Design the fixed foot of a six-axis arm, 200 a year, for a dusty packing hall. Heights are from its mounting face, positions from the swing axis. The pedestal offers four M16 threads in a 335 mm square and two 12 mm dowels, 14 mm tall, 170 mm ahead and 130 mm to either side; their spacing may be 1 mm off. The swing reducer sits at 75 mm: a 176 mm pilot, nine M12 threads on a 142 mm circle, one 10 mm pin at 71 mm radius. Above it turns a 258 mm boss, then from 179 mm a 324 mm plug; the turret's skirt starts at 195 mm. A 45 mm cable sleeve passes up the middle, its 76 mm flange at 48 mm. Cables arrive through a 280 × 120 mm plate, 212 mm behind the axis and centred at 88 mm. A 20 mm stop pin, 196 mm behind, takes 12 kN. The joint gives 2,400 N·m of torque and 2,450 N·m of tilt.

The base is a round housing with a deck across it: the reducer stands on top, and the cables turn upward underneath. A cored sand casting in ductile iron makes both rooms and the rear connector box in one piece, and its pattern costs little at 200 a year.

Under the reducer, the deck runs from 48 to 75 mm, so it is 27 mm thick. From there out to the wall it is 16 mm thick, and at the rear the cables' way cuts a 168 mm wide opening in it. Each M12 carries 2,400 / (9 × 0.071) = 3.8 kN of the torque. The wall is 14 mm at the foot and 11 mm at the top, round a 330 mm bore that clears the turning plug by 3 mm.

The foot is 440 × 375 mm and 24 mm thick, with 9 mm left under the sunk M16 heads. Tilt along a diagonal pulls one bolt with 2,450 / 0.474 = 5.2 kN. One dowel enters a round hole; the other enters a 14 mm slot that points at it, which absorbs the spacing error. The stop pin is pressed into the box's roof, with a small hole below to drive it out.

The model, in CadQuery:

```python
"""Base."""

import math
import cadquery as cq

STOCK = 3  # machining stock on castings
DRAFT = 1.5
ZERO_HOLE = (4, 5.5)  # one on either side of a joint: a gauge with two pins enters both when the axis stands at zero
PITCH = {3: 0.5, 4: 0.7, 5: 0.8, 6: 1, 8: 1.25, 10: 1.5, 12: 1.75, 16: 2}
CLEAR = {3: 3.4, 4: 4.5, 5: 5.5, 6: 6.6, 8: 9, 10: 11, 12: 13.5, 16: 18}
SINK = {3: 6.5, 4: 8, 5: 10, 6: 11, 8: 15, 10: 18, 12: 20, 16: 26}


def polar(r, angle):
    return r * math.cos(math.radians(angle)), r * math.sin(math.radians(angle))


def ring(pcd, count, start=0):
    return [polar(pcd / 2, start + 360 * k / count) for k in range(count)]


def corners(x, y):
    return [(x, y), (-x, y), (-x, -y), (x, -y)]


BASE_H, BASE_R, BASE_BORE = 193, 179, 165
FOOT_X, FOOT_Y, FOOT_CUT, FOOT_T = 220, 187.5, 38, 24
FOOT_RELIEF = (210, 3)  # width, height
FOOT_BOLTS, FOOT_SINK = corners(167.5, 167.5), 15  # 335 square
FOOT_DOWELS = [(130, -170), (-130, -170)]
FOOT_DOWEL_D, FOOT_DOWEL_DEPTH, FOOT_SLOT_L = 12, 17, 14  # a hole places the foot on the first dowel; a slot toward it, H7 across, takes the second and only sets the turn
FOOT_EYES = corners(198, 100)  # M12 for the eye bolts that the arm is lifted by
DECK_LOW, DECK_Z = 48, 75  # underside and reducer seat of the deck
DECK_DRAINS = [polar(138, a) for a in (20, -20, -65, -115, -160, 160)]  # they also take the fixture's screws
PORT_Y, PORT_W, PORT_TOP = 212, 280, 160  # connector box
PORT_MID, PORT_OPENING, PORT_WAY = 88, (252, 88), 168  # the way leads on through the base's wall
PORT_SCREWS = corners(133, 52) + corners(66, 52)
EARTH_AT, EARTH_DEPTH = (-66, 30), 16  # of the earth screw, on a boss inside the box
J1_PIN_AT, J1_PIN_D, J1_PIN_SEAT = (0, 196), 20, 24  # soft stop pin in the box's roof: it bears the drive's peak, bends in a crash before the reducer is harmed, and is replaced
J1_ZERO = (45, 183)  # turn and height on the base
J1_CARRIER, J1_BOLTS, J1_DOWELS = 176, ring(142, 9), [(-71, 0)]
CARRIER_DOWEL_D = 10  # of the pin that clocks the reducer
DOWEL_SEAT = 11.5
PILOT_DEPTH = 4  # of a carrier in its link
J1_SEAL_D = 45
J1_SLEEVE_SCREWS = ring(62, 3, 30)
J1_OUTLET_TURN, J1_OUTLET_R, J1_OUTLET_Z, J1_OUTLET_WALL = 20, 53, 36, (156, BASE_R)  # under the reducer, and from there by a hose to a plug in the base's wall
GREASE_WAY = (7, 4)
PORT_FACE = cq.Plane((0, PORT_Y, PORT_MID), (-1, 0, 0), (0, 1, 0))  # of the base


def level(z, x=0, y=0, up=1):
    """A face at height z that looks up (1) or down (-1)."""
    return cq.Plane((x, y, z), (1, 0, 0), (0, 0, up))


def radial(r, angle, z):
    """A face that looks away from the upright axis, at that radius and angle."""
    return cq.Plane((*polar(r, angle), z), (0, 0, 1), (*polar(1, angle), 0))


def flipped(spots):
    """The same spots, seen from below."""
    return [(x, -y) for x, y in spots]


def outline(work, *points):
    """A closed wire through corners (x, y) or (x, y, radius)."""
    bends = []
    for before, here, after in zip(points[-1:] + points[:-1], points, points[1:] + points[:1]):
        p, r = cq.Vector(*here[:2]), here[2] if len(here) > 2 else 0
        if not r:
            bends.append([p])
            continue
        a, b = (cq.Vector(*before[:2]) - p).normalized(), (cq.Vector(*after[:2]) - p).normalized()
        half = a.getAngle(b) / 2
        reach = r / math.tan(half)
        bends.append([p + a * reach, p + (a + b).normalized() * (r / math.sin(half) - r), p + b * reach])
    work = work.moveTo(bends[-1][-1].x, bends[-1][-1].y)
    for start, *arc in bends:
        work = work.lineTo(start.x, start.y)
        if arc:
            work = work.threePointArc(*[(q.x, q.y) for q in arc])
    return work.close()


def oblong(length, width, r):
    return cq.Sketch().rect(length, width).vertices().fillet(r)


def turned(*profile):
    """A turned piece, through corners (r, z) or (r, z, radius)."""
    return outline(cq.Workplane("XZ"), *profile).revolve(360, (0, 0, 0), (0, 1, 0))


def cutters(on, spots, *profile):
    tool = turned(*profile).val()
    return cq.Workplane(on).pushPoints(spots).eachpoint(lambda spot: tool.moved(spot), True)


def point(d, angle=140):
    """Height of a drill's point: 140 degrees in carbide, 118 on the drill press."""
    return d / 2 / math.tan(math.radians(angle / 2))


def faced(on, d, height=STOCK + 2):
    """An open face: all that stands above it within the diameter goes."""
    return cq.Workplane(on).circle(d / 2).extrude(height)


def bored(on, d, depth, lead=0.5):
    """A seat, H7 where something fits in it, with its lead-in."""
    return cutters(on, [(0, 0)], (0, 0), (d / 2 + lead, 0), (d / 2, -lead), (d / 2, -depth), (0, -depth))


def drilled(on, spots, d, depth, tip=140):
    return cutters(on, spots, (0, 0), (d / 2, 0), (d / 2, -depth), (0, -depth - point(d, tip)))


def sunk(on, spots, d, depth, above=0):
    """Counterbores."""
    return cutters(on, spots, (0, above), (d / 2, above), (d / 2, -depth), (0, -depth))


def ream_drill(d):
    return d - (0.5 if d > 13 else 0.2)


def reamed(on, spots, d, depth):
    """On the mill, the drill goes 1 further than the reamer."""
    core = ream_drill(d)
    return cutters(on, spots, (0, 0), (d / 2, 0), (d / 2, -depth), (core / 2, -depth), (core / 2, -depth - 1), (0, -depth - 1 - point(core)))


def tap_drill(m, pitch=None):
    return round(m - (pitch or PITCH[m]) + 0.01, 1)


def tapped(on, spots, m, depth, pitch=None, drill=None, tip=140):
    """Threads to that depth; the tap drill goes three pitches further, or as deep as given."""
    core, deep = tap_drill(m, pitch), drill or depth + 3 * (pitch or PITCH[m])
    return cutters(on, spots, (0, 0), (m / 2, 0), (m / 2, -depth), (core / 2, -depth), (core / 2, -deep), (0, -deep - point(core, tip)))


def foot_corners():
    quarter = [(FOOT_X, FOOT_Y - FOOT_CUT), (FOOT_X - FOOT_CUT, FOOT_Y)]
    return [(sx * x, sy * y, 24) for sx, sy in corners(1, 1) for x, y in quarter[::sx * sy]]


def base_skin():
    slim = math.tan(math.radians(1))
    foot = (
        outline(cq.Workplane(level(-STOCK)), *foot_corners())
        .extrude(FOOT_T + STOCK, taper=DRAFT)
        .faces(">Z").edges().fillet(3)
    )
    barrel = turned((0, 0), (BASE_R + 4.2, 0), (BASE_R + 4.2, FOOT_T), (BASE_R, FOOT_T, 4), (BASE_R - slim * (BASE_H - FOOT_T), BASE_H + STOCK), (0, BASE_H + STOCK))
    # connector box
    box = (
        cq.Workplane(level(-STOCK, y=PORT_Y + STOCK + 2 - 60))
        .placeSketch(oblong(PORT_W + 6, 120, 8))
        .extrude(PORT_TOP + STOCK, taper=1)
    )
    return foot.union(barrel).union(box)


def base_room():
    """The well for the reducer above the deck, the cable room under it, and the way between them."""
    pad = J1_CARRIER / 2 + 10
    top, low = DECK_Z + PILOT_DEPTH + STOCK, DECK_LOW - STOCK
    (u, v), (inside, outside) = EARTH_AT, J1_OUTLET_WALL
    well = turned(
        (0, BASE_H + 30), (BASE_BORE, BASE_H + 30), (BASE_BORE, DECK_Z - 4, 8), (pad + 8, DECK_Z - 4, 6), (pad, top), (pad - 14, top), (pad - 16, DECK_Z + STOCK), (18, DECK_Z + STOCK),
        (18, low), (pad - 14, low), (pad, DECK_LOW + 7, 8), (BASE_BORE, DECK_LOW + 7, 8), (BASE_BORE, -30), (0, -30),
    )
    way = cq.Workplane(PORT_FACE).workplane(offset=-95).placeSketch(oblong(PORT_WAY, PORT_OPENING[1], 12)).extrude(95 + 30)
    opening = (
        cq.Workplane(PORT_FACE).workplane(offset=-80)
        .placeSketch(oblong(*PORT_OPENING, 12))
        .extrude(80 + 30)
        .cut(cq.Workplane("XY").circle(BASE_R).extrude(BASE_H))
    )
    # boss for the earth screw
    earth_boss = (
        cq.Workplane(PORT_FACE).workplane(offset=-45)
        .pushPoints([(u, v + 9)])
        .slot2D(18 + 22, 22, 90)
        .extrude(45 + STOCK - EARTH_DEPTH)
    )
    outlet_boss = cq.Workplane(grease_outlet()).workplane(offset=inside - outside).circle(11).extrude(outside - inside - 2)
    return well.union(way).union(opening).cut(earth_boss).cut(outlet_boss)


def grease_outlet():
    return radial(J1_OUTLET_WALL[1], J1_OUTLET_TURN, J1_OUTLET_Z)


def base_earth():
    return cq.Plane(PORT_FACE.toWorldCoords((*EARTH_AT, -EARTH_DEPTH)), (-1, 0, 0), (0, 1, 0))


base = base_skin().cut(base_room())
base = base.cut(drilled(level(DECK_Z), DECK_DRAINS, CLEAR[6], DECK_Z - DECK_LOW))

under = level(0, up=-1)
hole, slot = flipped(FOOT_DOWELS)
base = (
    base
    .cut(cq.Workplane(under).pushPoints([(0, -16)]).rect(2 * FOOT_X + 14, 2 * FOOT_Y + 50).extrude(2 * STOCK + 1))
    .cut(cq.Workplane(level(0, y=35 - FOOT_Y, up=-1)).placeSketch(oblong(FOOT_RELIEF[0], 84, 9)).extrude(-FOOT_RELIEF[1]))
    .cut(reamed(under, [hole], FOOT_DOWEL_D, FOOT_DOWEL_DEPTH))
    .cut(cq.Workplane(under).pushPoints([slot]).slot2D(FOOT_SLOT_L, FOOT_DOWEL_D).extrude(-FOOT_DOWEL_DEPTH))
    .cut(drilled(under, FOOT_BOLTS, CLEAR[16], FOOT_T - FOOT_SINK + 1))
    .cut(tapped(under, FOOT_EYES, 12, FOOT_T + 2 * PITCH[12], drill=FOOT_T + 4 * PITCH[12]))
)

deck = level(DECK_LOW, up=-1)
base = (
    base
    .cut(faced(deck, J1_CARRIER + 14))
    .cut(bored(deck, J1_SEAL_D, 2, 1))  # leads the sleeve's O-ring in
    .cut(tapped(deck, flipped(J1_SLEEVE_SCREWS), 5, 10))
    .cut(tapped(deck, flipped([polar(J1_OUTLET_R, J1_OUTLET_TURN)]), 10, 10, 1, DECK_Z - DECK_LOW + 1))
    .cut(faced(level(BASE_H), 2 * BASE_R + 4))
)

seat = level(DECK_Z + PILOT_DEPTH)
way_start = J1_SEAL_D / 2 + 6
base = (
    base
    .cut(faced(seat, J1_CARRIER + 28))
    .cut(bored(seat, J1_CARRIER, PILOT_DEPTH))
    .cut(bored(level(DECK_Z), J1_SEAL_D, DECK_Z - DECK_LOW + 1))
    .cut(drilled(level(DECK_Z), J1_BOLTS, CLEAR[12], DECK_Z - DECK_LOW + 1))
    .cut(reamed(level(DECK_Z), J1_DOWELS, CARRIER_DOWEL_D, DOWEL_SEAT))
    .cut(
        cq.Workplane(level(DECK_Z))
        .pushPoints([polar((way_start + J1_OUTLET_R) / 2, J1_OUTLET_TURN)])
        .slot2D(J1_OUTLET_R - way_start + GREASE_WAY[0], GREASE_WAY[0], J1_OUTLET_TURN)
        .extrude(-GREASE_WAY[1])
    )
    .cut(sunk(level(FOOT_T), FOOT_BOLTS, SINK[16], FOOT_SINK))
    .cut(reamed(level(PORT_TOP), [J1_PIN_AT], J1_PIN_D, J1_PIN_SEAT - 1.5))
    .cut(drilled(level(PORT_TOP - J1_PIN_SEAT), [J1_PIN_AT], 10, 6))  # to drive the pin out
)

wall = J1_OUTLET_WALL[1] - J1_OUTLET_WALL[0]
base = (
    base
    .cut(cq.Workplane(PORT_FACE).rect(PORT_W + 20, 2 * PORT_MID + 10).extrude(STOCK + 4))
    .cut(tapped(PORT_FACE, PORT_SCREWS, 5, 10))
    .cut(sunk(base_earth(), [(0, 0)], 24, 0, STOCK + 1))
    .cut(tapped(base_earth(), [(0, 0)], 6, 12))
    .cut(tapped(grease_outlet(), [(0, 0)], 10, wall + 2, 1, wall + 4, 118))
    .cut(drilled(radial(BASE_R - 2, *J1_ZERO), [(0, 0)], *ZERO_HOLE, tip=118))
)

result = base
```
